Background: an operator's console stands on a palletizer's steel deck. This is the side wall with the plugs and the service access.

Datum: front lower corner, on the deck.

- The wall is 493 long. Its upper edge follows the console's top, 693 high in front and rising at 8° toward the back.
- Deck threads M5 at 48, 247 and 446 along, 22 outside the wall. The console is full of devices when it is set down.
- Mains inlet, thread Ø32, at 118, height 63. Four sockets, thread Ø16, at 198, 233, 268 and 303, height 63.
- Service cover, 416 x 536, centred at 248, height 378: M4 screws at 49 and 447, heights 148, 378 and 608, used from outside only.
- A controller of 280 x 226 x 80 must pass through the opening.
- Warm air must escape near the top. People brush past. 300 a year.

The deck screws lie outside the wall and must be reached with the console full of devices, so the foot folds outward. Wall and foot are one 2 mm DC01 sheet, cut by laser and bent once. The foot is 36 mm wide, with 30 mm corner radii where shoes and trolleys catch.

The opening is 380 x 500 mm with rounded corners. The controller passes with room for hands, and the cover still laps it by 18 mm. Strips of 55 to 58 mm remain on both sides and keep the wall in one piece.

The cover's six screws go into pressed-in M4 nuts in Ø5.4 holes, since nobody can hold a nut inside. The inlet and sockets get 0.4 mm of play on their threads.

Above the cover, 24 slots of 21 x 4.5 mm let warm air out. Their rows get shorter toward the top to follow the slope. The edges are dressed before powder coating.

The part in CadQuery (millimetres):

```python
"""Console far side. It is drawn at its place on the machine: x runs from front to back, y outward, z up.
The datum, the front lower corner of the wall's outer face, lies at (-898, 180, 167)."""

import math
import cadquery as cq

CLEAR = {3: 3.4, 4: 4.5, 5: 5.5, 6: 6.6, 8: 9, 10: 11, 12: 13.5}
CLINCH_HOLE = 5.4  # self-clinching nut M4
PAD_T = 8
SOLE_T = 4
TUBE_Z0 = SOLE_T + PAD_T
TUBE_H = 150
DECK_T = 5
DECK_Z = TUBE_Z0 + TUBE_H + DECK_T
SHEET = 2
HALF_W = 180
CABINET_X0 = -405
CONSOLE_X0, CONSOLE_Z, SLOPE = -898, 860, 8
CONSOLE_TOP_Z = CONSOLE_Z + (CABINET_X0 - CONSOLE_X0) * math.tan(math.radians(SLOPE))
CONSOLE_FOOT_W, CONSOLE_FOOT_R = 36, 30
CONSOLE_SPOTS = [(-850 + 199 * k, HALF_W + 22) for k in range(3)]
SIDE_VENTS = [(-427 - 35 * k - 17.5 * (1 - row % 2), 832 + 17 * row) for row, n in enumerate((5, 5, 5, 5, 3, 1)) for k in range(n)]
HATCH_X, HATCH_Z, HATCH_W, HATCH_H, HATCH_LAP = -650, 545, 380, 500, 18  # service hatch on the far side
HATCH_SPOTS = [(HATCH_X + x * (HATCH_W + HATCH_LAP) / 2, HATCH_Z + z * 230) for x in (-1, 1) for z in (-1, 0, 1)]
INLET_SPOT = (-780, 230)
LINE_XS, LINE_Z, LINE_THREAD = (-700, -665, -630, -595), 230, 16  # sockets for the conveyor, two pallet sensors and a safety scanner


def holes(spots, d):
    """Cutters through the upright wall, at spots (x, z)."""
    return cq.Workplane("XZ").pushPoints(spots).circle(d / 2).extrude(-HALF_W)


def console_side():
    """A side wall with its foot and its vents."""
    length = CABINET_X0 - CONSOLE_X0
    foot = (
        cq.Workplane("XY")
        .box(length, SHEET + CONSOLE_FOOT_W, SHEET, centered=False)
        .translate((CONSOLE_X0, HALF_W - SHEET, DECK_Z))
    )
    wall = (
        cq.Workplane("XZ", origin=(0, HALF_W - SHEET, 0))
        .polyline([
            (CONSOLE_X0, DECK_Z),
            (CABINET_X0, DECK_Z),
            (CABINET_X0, CONSOLE_TOP_Z),
            (CONSOLE_X0, CONSOLE_Z),
        ])
        .close()
        .extrude(-SHEET)
        .union(foot)
    )
    # the bend, inside and outside
    inner = (CONSOLE_X0 + length / 2, HALF_W, DECK_Z + SHEET)
    wall = wall.edges(cq.selectors.NearestToPointSelector(inner)).fillet(SHEET)
    wall = wall.edges("|X and <Y and <Z").fillet(2 * SHEET)
    wall = wall.edges("|Z and >Y").fillet(CONSOLE_FOOT_R)

    foot_holes = (
        cq.Workplane("XY", origin=(0, 0, DECK_Z))
        .pushPoints(CONSOLE_SPOTS)
        .circle(CLEAR[5] / 2)
        .extrude(SHEET)
    )
    vents = cq.Workplane("XZ").pushPoints(SIDE_VENTS).slot2D(21, 4.5).extrude(-HALF_W)
    return wall.cut(foot_holes).cut(vents)


def make_console_far_side():
    hatch = (
        cq.Workplane("XZ")
        .center(HATCH_X, HATCH_Z)
        .rect(HATCH_W, HATCH_H)
        .extrude(-HALF_W)
        .edges("|Y")
        .fillet(10)
    )
    return (
        console_side()
        .cut(hatch)
        .cut(holes(HATCH_SPOTS, CLINCH_HOLE))
        .cut(holes([INLET_SPOT], 32.4))
        .cut(holes([(x, LINE_Z) for x in LINE_XS], LINE_THREAD + 0.4))
    )


result = make_console_far_side()
```
